Each pole of a 30 A knife switch has one moving blade, which swings 60° between a hinge support and a jaw.

- Datum: the hinge pin's axis. The pin is 4 mm thick.
- The support's two cheeks press on the blade round the pin.
- The jaw's leaves are 14 mm wide, with their middle 41 mm from the axis. Both contacts will be formed to the blade's thickness, up to 3 mm.
- An insulating crossbar is moulded round all three blades, from 14 to 24 mm from the axis. It must not slip along them.
- Arc plates have slots 6 mm wide that end 52 mm from the axis; the blade may not touch them.
- Current density is to stay below 2.5 A/mm² everywhere.
- Contact faces must stay bright for 10,000 operations.
- 6,000 a year.

Current and contact life decide the material: ETP copper, silver plated. The blade is 12 mm wide and 2.28 mm thick. Its smallest section is at the pin's 4.2 mm hole, (12 − 4.2) × 2.28 = 17.8 mm², so 30 A gives 1.7 A/mm² there.

It is 50 mm long from the pin. The jaw ends at 48 mm, so its leaves bear over their full width, and 2 mm remain to the end of the arc plates' slots. In those slots the blade has almost 1.9 mm on each side.

A 3 mm hole, 19 mm from the pin, lies in the middle of the crossbar. The moulding compound flows through it and locks the blade lengthwise. The heel is round about the pin, and the tip's corners have a radius of 2 mm.

All this is a flat outline with two holes, which a die pierces and blanks from strip. Tumbling takes off the burr, which would scrape the silver from the jaws.

The model, in build123d:

```python
"""Blade."""

from build123d import *

PLATE = 2.28
PLAY = 0.2
BLADE_WIDTH = 12
BLADE_LENGTH = 50
CROSSBAR_RADIUS = 19


def outline(*corners):
    """A closed outline; a corner is (x, y), or (x, y, radius)."""
    with BuildSketch() as sketch:
        Polygon(*[c[:2] for c in corners], align=None)
        for x, y, radius in (c for c in corners if len(c) == 3):
            fillet(sketch.vertices().sort_by_distance((x, y, 0))[0], radius)
    face = sketch.face()
    return face if face.normal_at().Z > 0 else -face


def holes(points, d):
    with Locations(*points):
        Circle(d / 2, mode=Mode.SUBTRACT)


pierced = True

half = BLADE_WIDTH / 2
with BuildPart() as blade:
    with BuildSketch(Plane.YZ):
        Circle(half)
        add(outline((-half, 0), (half, 0), (half, BLADE_LENGTH, 2), (-half, BLADE_LENGTH, 2)))
        holes([(0, CROSSBAR_RADIUS)], 3)  # keys the crossbar
        if pierced:
            holes([(0, 0)], 4 + PLAY)
    extrude(amount=PLATE / 2, both=True)

result = blade.part
```
